The pilot's camera in our racing quadcopter hangs in the nose, between a bottom plate and a roof. It needs a wall on either side; design that wall, 6,000 a year.

Measure y aft from the craft's centre and z up from the ground, in mm. The bottom plate's top face is at z = 7 and the roof's underside at z = 63; both plates are 1.5 thick, and posts screwed between them hold them together. Slots 1.7 wide await the wall. Their straight lengths run from y = -116 to -106 and -92 to -82 in the bottom plate, and from -112.5 to -97 in the roof. Stay between the nose edge at y = -125.5 and the deck at y = -75.

The camera's tilt screw lies crosswise at y = -104, z = 56.5, and a 2 mm hex key must reach it from the side. In a hard landing the load on the roof pushes 24 N fore and aft, shared by two walls.

The wall is flat and located by slots, so I rout it from 1.5 mm phenolic laminate; the 1.7 slots leave 0.2 of play.

Two tabs below and one above fill the slots' straight lengths and end flush with the plates. Each has a 0.4 lead-in, because several tabs must find their slots at once. A round cutter leaves a fillet in an inside corner, which would hold the wall off the plate. A relief of 0.8 radius beside each tab removes it.

Each wall takes 12 N at the roof. The plain tabs cannot pull, so the plates hold the wall by its edges. Pushed forward, it bears on the bottom plate at y = -122 and under the roof at y = -93, 29 apart. Over a height of 56 that is 12 x 56 / 29 = 23 N at each edge, which is little for this sheet; pushed aft, it has 44 between them and bears less.

The triangular opening is placed for the hex key: the screw's axis lies 1.5 inside its sloping edge, and the key needs 1.2. A rectangular window lower down saves a little weight. Behind y = -93 the top edge steps down to z = 55.

The model, in build123d:

```python
"""Cage side. Drawn flat: x runs aft, y is the height."""

from build123d import *

PLATE_T = 1.5
BOTTOM_Z = 5.5
CAGE_H = 56
FLOOR_Z = BOTTOM_Z + PLATE_T
ROOF_Z = FLOOR_Z + CAGE_H
TAB_LEAD = 0.4
RELIEF_R = 0.8  # beside each tab
CAGE_FEET = [(-116, -106), (-92, -82)]  # tabs in the bottom plate
CAGE_TAB = (-112.5, -97)


def rounded(corners):
    """A face through corners (x, y, radius)."""
    with BuildSketch(mode=Mode.PRIVATE) as shape:
        Polygon(*[c[:2] for c in corners], align=None)
        for x, y, r in corners:
            if r:
                fillet(shape.vertices().sort_by_distance((x, y, 0))[0], r)
    face = shape.sketch.face()
    return face if face.normal_at().Z > 0 else -face


def tabs(spans, edge, height):
    """Tabs that stand on the edge of an upright plate, and the centres of the cutter reliefs beside them."""
    with BuildSketch(mode=Mode.PRIVATE) as shape:
        for a, b in spans:
            with Locations(((a + b) / 2, edge + height / 2)):
                Rectangle(b - a, abs(height))
        chamfer(shape.vertices().group_by(Axis.Y)[-1 if height > 0 else 0], TAB_LEAD)
    return shape.sketch, [p for a, b in spans for p in ((a - RELIEF_R, edge), (b + RELIEF_R, edge))]


feet, foot_reliefs = tabs(CAGE_FEET, FLOOR_Z, -PLATE_T)
head, head_reliefs = tabs([CAGE_TAB], ROOF_Z, PLATE_T)
with BuildPart() as side:
    with BuildSketch():
        add(rounded([(-122, FLOOR_Z, 0), (-78, FLOOR_Z, 0), (-78, 55, 4), (-93, 55, 1.5), (-93, ROOF_Z, 0), (-122, ROOF_Z, 0)]))
        add([feet, head])
        with Locations(*foot_reliefs, *head_reliefs):
            Circle(RELIEF_R, mode=Mode.SUBTRACT)
        with Locations((-96.5, 41.7)):
            RectangleRounded(19, 12.5, 2, mode=Mode.SUBTRACT)
        add(rounded([(-116, 60, 2), (-112, 47, 2.5), (-98, 60, 2)]), mode=Mode.SUBTRACT)
    extrude(amount=PLATE_T)

result = side.part
```
